A brass shaft slides 10 mm inside a 50 mm bore and must neither turn nor overrun, so a light part on it has to carry two 6 mm shoulder screws (M5 thread, 9.5 mm long) that reach forward through fixed 6.3 mm bores, 19.5 mm above and below the axis. Behind a shoulder the shaft is 23.95 mm round with flats 20 mm apart at top and bottom, and 19 mm of its length is free there; at rest the fixed bores begin 3 mm ahead of the shoulder, and a 9 mm buffer washer round each screw fills that gap and stops the part. A spanner on the shaft's nose brings 20 N m at rest, the stroke's ends jolt it with about 500 N either way, and a 3 mm air hose that moves with the shaft passes 19 mm to the right; 400 a year.

Each screw takes 20 N m / 39 mm = 513 N. Over the 3 mm to the fixed bore this bends its shoulder with about 73 MPa. To keep that bending out of the thread, the shoulders sit in 6 mm sockets 5 mm deep. With 10 mm of thread behind them, the yoke is 15 mm thick.

It moves with the shaft, so it is milled from aluminium plate, and only the arms that do something reach out to 24 mm radius, 1 mm inside the bore. Top and bottom arms hold the screws, and the right one guides the hose through a 3.1 mm hole.

The window is 20.03 mm high and slips over the flats. A 1.2 mm slit through the left arm, closed by an M4 screw, then clamps it. The shaft's shoulder takes the jolt at full lift, and the clamp takes the one at rest.

The model, in OpenSCAD:

```openscad
// Keeper yoke.

$fn = 96;
eps = 0.01;

BARREL_D = 60;
SHAFT_BODY_D = 24;
YOKE_T = 15;
SHAFT_FLATS = 20;  // across the shaft's flats, which key the yoke
SNUG = 0.03;
KEEPER_R = 19.5;
KEEPER_D = 6;
KEEPER_SUNK = 5;
KEEPER_M = 5;
HOSE_R = 19;
HOSE_D = 3.1;
HOSE_SINK = 4.1;  // countersink diameter
YOKE_R = 24;
YOKE_HUB_R = 16.5;
YOKE_ARM = 7;
YOKE_SLIT = 1.2;
YOKE_SCREW_X = -18;
YOKE_BLEND = 3.2;
YOKE_CORNER = 5.2;
YOKE_CHAMFER = 0.3;
SCREW_M = 4;
SCREW_CLEARANCE = 4.5;
SCREW_SEAT = [7.5, 6];  // counterbore diameter and depth

// Turns +z to the rear, +y.
module rear() {
    rotate([-90, 0, 0]) children();
}

module yoke_section() {
    intersection() {
        circle(YOKE_R, $fn = 192);
        offset(r = -YOKE_BLEND) offset(delta = YOKE_BLEND) union() {
            circle(YOKE_HUB_R, $fn = 192);
            for (turn = [0, 90])
                rotate(turn) square([BARREL_D, 2 * YOKE_ARM], center = true);
        }
    }
}

// The shaft's window, its walls set out by grow at the bottom.
module yoke_window(h, grow = 0) {
    x = SHAFT_BODY_D / 2 - YOKE_CORNER;
    y = (SHAFT_FLATS + SNUG) / 2 - YOKE_CORNER;
    hull()
        for (sx = [-1, 1], sy = [-1, 1])
            translate([sx * x, sy * y, 0])
                cylinder(h = h, r1 = YOKE_CORNER + grow, r2 = YOKE_CORNER);
}

module keeper_hole() {
    translate([0, 0, -eps]) {
        cylinder(h = KEEPER_SUNK + eps, d = KEEPER_D);
        cylinder(h = YOKE_T + 2 * eps, d = KEEPER_M);
    }
}

// Guides the air hose, which moves with the shaft.
module hose_hole() {
    sink = (HOSE_SINK - HOSE_D) / 2;
    translate([0, 0, -eps]) {
        cylinder(h = sink + eps, r1 = HOSE_SINK / 2 + eps, r2 = HOSE_D / 2);
        cylinder(h = YOKE_T + 2 * eps, d = HOSE_D);
    }
}

// The clamping screw's hole, tapped below the slit and clear above it.
module screw_hole() {
    top = YOKE_ARM + 3;
    translate([0, 0, -YOKE_ARM - 1])
        cylinder(h = 2 * YOKE_ARM + 1, d = SCREW_M);
    cylinder(h = top, d = SCREW_CLEARANCE);
    translate([0, 0, top - SCREW_SEAT[1]])
        cylinder(h = SCREW_SEAT[1], d = SCREW_SEAT[0]);
}

difference() {
    rear() linear_extrude(YOKE_T) yoke_section();

    rear() translate([0, 0, -eps]) {
        yoke_window(YOKE_T + 2 * eps);
        yoke_window(YOKE_CHAMFER + eps, YOKE_CHAMFER + eps);
    }

    translate([-BARREL_D, -eps, -YOKE_SLIT / 2])
        cube([BARREL_D, YOKE_T + 2 * eps, YOKE_SLIT]);

    for (s = [-1, 1])
        translate([0, 0, s * KEEPER_R]) rear() keeper_hole();
    translate([HOSE_R, 0, 0]) rear() hose_hole();
    translate([YOKE_SCREW_X, YOKE_T / 2, 0]) screw_hole();
}
```
